- Carries the wiring loom along one side of a benchtop machine, above the electrical units.
- Datum, mm: y from the rear wall, z from the bench.
- Spans two posts, each 20 wide, at y 100 and 500. Each offers an M4 thread at z 245 in its inner face.
- The loom is up to 19.5 thick, about 0.4 kg along the span. Leads join it at many places, so it must be tied at short intervals.
- Ties sit on push-in mounts with a base 14 high and 9 long, made for a 4.8 hole in 3 mm material. Some sit on the outer face, between those on the inner one.
- Room in height: z 220, above the units, to z 256, under a sloping runner.
- Dry, 18–28 °C.
- Two per machine, 60 a year.

The push-in mounts settle most of this part. They snap into 3 mm material and have a base 14 mm high, so I take 15 × 3 mm flat bar in 6061, sawn to length and drilled. It needs no bending and no coating in this dry place.

At 420 mm the bar ends flush with the outer edges of both posts. One 4.5 mm hole at each end takes its M4 screw.

On edge the bar is stiff enough: 4 N spread over 400 mm, with I = 3 × 15³ / 12 = 844 mm⁴, bends it by less than 0.1 mm. Its top at z 252.5 stays under the runner.

Fifteen 4.8 mm holes follow at 23.5 mm pitch, from y 125 to 454. Every second one can take a mount on the inner face, which ties the loom each 47 mm. The holes between are free for mounts on the outer face, whose snap heads then come out between the inner mounts.

The model, in OpenSCAD:

```openscad
// Lacing bar. y counts from the rear wall; z 0 is the bar's mid-height, 245 above the bench, and x 0 the middle of its thickness.

$fn = 96;

eps = 0.01;
clear_4 = 4.5;
post_w = 20;
post_y = [100, 500];
lacing_h = 15;
lacing_t = 3;
lacing_pitch = 23.5;
push_hole = 4.8;

lacing_y = [for (k = [0:14]) post_y[0] + 25 + k * lacing_pitch];  // every second hole takes a mount on the inner face

module drill(y, d) {
    translate([0, y, 0])
        rotate([0, 90, 0])
            cylinder(d = d, h = lacing_t + 2 * eps, center = true);
}

difference() {
    translate([-lacing_t / 2, post_y[0] - post_w / 2, -lacing_h / 2])
        cube([lacing_t, post_y[1] - post_y[0] + post_w, lacing_h]);

    for (y = post_y) drill(y, clear_4);
    for (y = lacing_y) drill(y, push_hole);
}
```
